Job: a bumper for the thin sheet nose of a tracked robot, against posts and stones that come between the tracks.

Datum: x from the robot's middle, y rearward from the front axle, z up from the floor, in mm. The nose's outside slopes forward and up from (y −42, z 42) to (−70, 64), then stands upright to z 128. The bend between has an outside radius of 17.5. Four M3 nuts sit in the sheet: two at x ±67, z 96 on the upright face, and two at x ±78 on the slope, 18 up from its lower corner. A driving camera looks out above z 120. The tracks start at x ±126.

With both tracks pulling at their peak the robot pushes with 480 N, at worst on a small spot. It works outdoors in mud and sun. We need 20 a year.

The guard has to lie flat on a bent sheet and spread a knock over it. I make it a 6 mm shell that follows the slope, the bend and the upright face up to z 104, well under the camera's view. On a spot of 10 × 10 mm the 480 N makes 4.8 MPa, which PA12 takes easily. The nylon also gives a little and has no paint to lose.

Twenty a year don't pay for a mould, and sintering makes the curved back and the recesses in one go.

It is 184 mm wide below and narrows to 148 mm at the top, where the upper edge is bevelled. The screws sit in counterbores that leave 4 mm of nylon under each head. A button head 1.65 mm high then lies 0.35 mm below the surface, so a post can't strike it. Three shallow recesses, 28 mm wide and 1.5 mm deep, run up the front.

CAD program (build123d, mm):

```python
"""Nose guard."""

from build123d import *

CLEAR = {3: 3.4, 4: 4.5, 5: 5.5, 6: 6.6}
COUNTERBORE = {3: 6.5, 4: 8.0, 5: 9.5, 6: 11.0}
SKIN, SKIN_BEND = 1.5, 16
BELLY_Z = 42
NOSE_Y = -70
NOSE_TOP = 152
DECK_Y = 56
SEAM = 0.4
NOSE_LINE = [(DECK_Y - SEAM / 2, BELLY_Z), (-42, BELLY_Z), (NOSE_Y, 64), (NOSE_Y, 128), (-32, NOSE_TOP), (DECK_Y, NOSE_TOP)]
GUARD, GUARD_TOP, GUARD_HALF_TOP, GUARD_HALF = 6, 104, 74, 92
GUARD_DENT, GUARD_DENT_PITCH = 28, 48


def frame(origin, z_dir, x_dir=None):
    return Location(Plane(origin, x_dir=x_dir, z_dir=z_dir))


def each(frames, places):
    return [outer * inner for outer in frames for inner in places]


def row(count, pitch):
    return [(k - (count - 1) / 2) * pitch for k in range(count)]


def on_skin(line, side, along, x):
    """A place on the outside of a bent skin: on that side of its line, so far along it."""
    a, b = Vector(x, *line[side]), Vector(x, *line[side + 1])
    way = (b - a).normalized()
    return frame(a + way * along, (0, -way.Z, way.Y), (1, 0, 0))


GUARD_HOLES = [on_skin(NOSE_LINE, side, along, way * x) for way in (1, -1) for side, along, x in ((2, 32, 67), (1, 18, 78))]
CUT = Mode.SUBTRACT


def outline(points):
    """A sketch through (u, v), or (u, v, corner radius)."""
    turn = sum(a[0] * b[1] - a[1] * b[0] for a, b in zip(points, [*points[1:], points[0]]))
    with BuildSketch() as sketch:
        Polygon(*[p[:2] for p in points[:: 1 if turn > 0 else -1]], align=None)
        for p in points:
            if len(p) > 2:
                fillet(sketch.vertices().sort_by_distance((*p[:2], 0))[0], p[2])
    return sketch.sketch


def panel(u0, u1, v0, v1, r=0):
    return outline([(u, v, r) if r else (u, v) for u, v in ((u0, v0), (u1, v0), (u1, v1), (u0, v1))])


def prism(sketch, start, end, mode=Mode.ADD, plane=Plane.XY, at=None):
    """Extrudes a sketch, or several, from start to end along the plane's normal; at: a pattern of places."""
    faces = [face for one in (sketch if isinstance(sketch, list) else [sketch]) for face in one.faces()]
    solids = [Solid.extrude(plane.offset(start).location * face, plane.z_dir * (end - start)) for face in faces]
    with Locations(*(at or [Pos()])):
        add(solids, mode=mode)


def turned(profile, mode=Mode.ADD, at=None):
    """Revolves (diameter, z), or (diameter, z, chamfer), about Z; at: a pattern of places."""
    points = [Vector(p[0] / 2, 0, p[1]) for p in profile]
    corners = []
    for k, (p, here) in enumerate(zip(profile, points)):
        beside = (points[k - 1], points[(k + 1) % len(points)])
        corners += [here + (other - here).normalized() * p[2] for other in beside] if len(p) > 2 else [here]
    solid = Solid.revolve(Face(Wire.make_polygon(corners)), 360, Axis.Z)
    with Locations(*(at or [Pos()])):
        add(solid, mode=mode)


def counterbored(at, d, depth, above):
    turned([(0, above), (COUNTERBORE[d], above), (COUNTERBORE[d], 0), (CLEAR[d], 0), (CLEAR[d], -depth), (0, -depth)], CUT, at)


def shifted(line, by):
    """A skin's line moved inward."""
    ways = [(Vector(*b) - Vector(*a)).normalized() for a, b in zip(line, line[1:])]
    inward = [Vector(w.Y, -w.X) for w in ways]
    moves = [inward[0], *((a + b) / (1 + a.dot(b)) for a, b in zip(inward, inward[1:])), inward[-1]]
    return [(y + m.X * by, z + m.Y * by) for (y, z), m in zip(line, moves)]


def bent(line, by):
    """The same with the radius of its bends."""
    points = shifted(line, by)
    return [points[0], *((*p, SKIN_BEND + SKIN - by) for p in points[1:-1]), points[-1]]


def skin(line, outer, inner):
    return outline(bent(line, outer) + bent(line, inner)[::-1])


line = [(NOSE_LINE[1][0] - 7, BELLY_Z + 5.5), NOSE_LINE[2], (NOSE_Y, GUARD_TOP)]
face = [(-GUARD_HALF_TOP, GUARD_TOP, 6), (-GUARD_HALF, 62, 10), (-GUARD_HALF, 30), (GUARD_HALF, 30), (GUARD_HALF, 62, 10), (GUARD_HALF_TOP, GUARD_TOP, 6)]
with BuildPart() as dents:
    prism(skin(line, -GUARD - 1, -GUARD + 1.5), -GUARD_HALF, GUARD_HALF, plane=Plane.YZ)
    prism([panel(x - GUARD_DENT / 2, x + GUARD_DENT / 2, 30, 89, 5) for x in row(3, GUARD_DENT_PITCH)], 0, 100, Mode.INTERSECT, Plane.XZ)
with BuildPart() as guard:
    outer = bent(line, -GUARD)
    prism(outline([*outer[:2], (NOSE_Y - GUARD, GUARD_TOP - 4), (NOSE_Y - 2, GUARD_TOP), *bent(line, 0)[::-1]]), -GUARD_HALF, GUARD_HALF, plane=Plane.YZ)
    prism(outline(face), 0, 100, Mode.INTERSECT, Plane.XZ)
    add(dents.part, mode=CUT)
    counterbored(each(GUARD_HOLES, [Pos(0, 0, 4)]), 3, 4, GUARD)

result = guard.part
```
